Each quadcopter carries two video antennas on stems at its tail, so we need 1,000 stems a year. Measure along the stem's axis from its root.

The stem snaps into a rigid socket: a 7 mm hole from 1 to 5 mm, with open space behind it and a flat face in front. For the stem that leans 22°, that face is the floor of a recess 8.8 mm across, and just above it the stem passes through a slot 9.6 mm wide in the top plate. The antenna has a head 13.2 mm across, tapering below to 5 mm over 8.5 mm, and a shallow groove round the head 5.9 mm above the taper. It should snap in and come out for replacement. Its cable ends in a plug 3.5 mm thick, which has to pass through.

One stem leans 22° from upright behind a battery whose top is 50.6 mm above the root. The head, 15.3 mm tall above its taper, should look over the battery by 10 mm. In a crash the stem will be struck or landed on.

A stem that gets landed on should fold and recover, so it is moulded in TPU.

It ends 60 mm from the root, and the head sits 7.5 mm deep in a cup there. The head's top is then 67.8 mm along the axis, or 67.8 × cos 22° = 62.9 mm up: 12 mm over the battery.

The stem is 8.4 mm thick, which leaves 0.2 mm all round in the recess, and flares to a 16 mm cup. The core draws out through the cup, so the bore tapers from 5 mm to about 4 mm at the root, still wide enough for the 3.5 mm plug. A bead inside the cup snaps into the antenna's groove. A slit 1.2 mm wide and 15 mm long lets the cup open for it, and helps the bead strip off the core.

At the root, a 7 mm spigot with a 0.3 mm barb a side snaps through the socket, and the stem's shoulder meets the face in front.

The part in build123d (millimetres):

```python
"""Antenna mast. One stem, along z from its root."""

from math import radians, tan
from build123d import *

DRAFT = 0.6  # degrees, on the core
LEAD_IN = 0.3
STEM_L, STEM_D, STEM_BORE, CUP_D, CUP_L, CUP_DEPTH, FLARE_L = 60, 8.4, 5, 16, 8, 7.5, 24
ANTENNA_D = 13.2
ANTENNA_CONE = 8.5
SOCKET_D = 7
SOCKET_SPAN = (1, 5)
BARB = 0.3
BARB_L = 2.5
CUP_PLAY, CUP_BEAD, CUP_BEAD_Z, CUP_SLIT = 0.1, 0.45, STEM_L - 1.6, (1.2, 15)  # a bead in the slit cup snaps into the antenna's groove


def outline(corners, plane=Plane.XY):
    """A face through corners (x, y, radius)."""
    with BuildSketch(plane) as sketch:
        with BuildLine():
            Polyline([c[:2] for c in corners], close=True)
        make_face()
        for x, y, r in corners:
            if r:
                fillet(sketch.vertices().sort_by_distance((x, y, 0))[0], r)
    return sketch.sketch


def both_sides(side):
    return side + [(-x, y, r) for x, y, r in reversed(side)]


def section(points):
    """Half a round piece's section, from points (radius, height)."""
    return outline([(r, z, 0) for r, z in points], Plane.XZ)


def drafted(length):
    return length * tan(radians(DRAFT))


def stem_core():
    """The room in a stem: the bore, the cup with its bead, and the cup's slit."""
    cup_r, floor_z = ANTENNA_D / 2 + CUP_PLAY, STEM_L - CUP_DEPTH
    root_z, neck_z, (slit_w, slit_l) = SOCKET_SPAN[0] - BARB_L, floor_z - ANTENNA_CONE, CUP_SLIT
    with BuildPart() as core:
        revolve(section([(0, root_z), (STEM_BORE / 2 - drafted(neck_z - root_z), root_z), (STEM_BORE / 2, neck_z), (cup_r, floor_z), (cup_r + drafted(CUP_DEPTH), CUP_BEAD_Z - 0.7),
                         (cup_r - CUP_BEAD, CUP_BEAD_Z - 0.3), (cup_r - CUP_BEAD, CUP_BEAD_Z + 0.3), (cup_r + LEAD_IN, STEM_L), (0, STEM_L)]))
        extrude(outline(both_sides([(slit_w / 2, STEM_L - slit_l, slit_w / 2 - 0.1), (slit_w / 2 + drafted(slit_l), STEM_L, 0)]), Plane.XZ), CUP_D / 2 + 0.5, dir=(0, 1, 0))
    return core.part


cup_z, neck_z, (barb_z, seat_z), spigot = STEM_L - CUP_L, STEM_L - CUP_L - FLARE_L, SOCKET_SPAN, SOCKET_D / 2
with BuildPart() as mast:
    with BuildSketch(Plane.XZ):
        with BuildLine():
            Polyline((STEM_D / 2, neck_z), (STEM_D / 2, seat_z), (spigot, seat_z), (spigot, barb_z), (spigot + BARB, barb_z), (spigot + BARB, barb_z - 0.5),
                     (spigot - 0.2, barb_z - BARB_L), (0, barb_z - BARB_L), (0, STEM_L), (CUP_D / 2, STEM_L), (CUP_D / 2, cup_z))
            Bezier((CUP_D / 2, cup_z), (CUP_D / 2, cup_z - 4), (STEM_D / 2, cup_z - 6), (STEM_D / 2, neck_z))
        make_face()
    revolve()
    add(stem_core(), mode=Mode.SUBTRACT)

result = mast.part
```
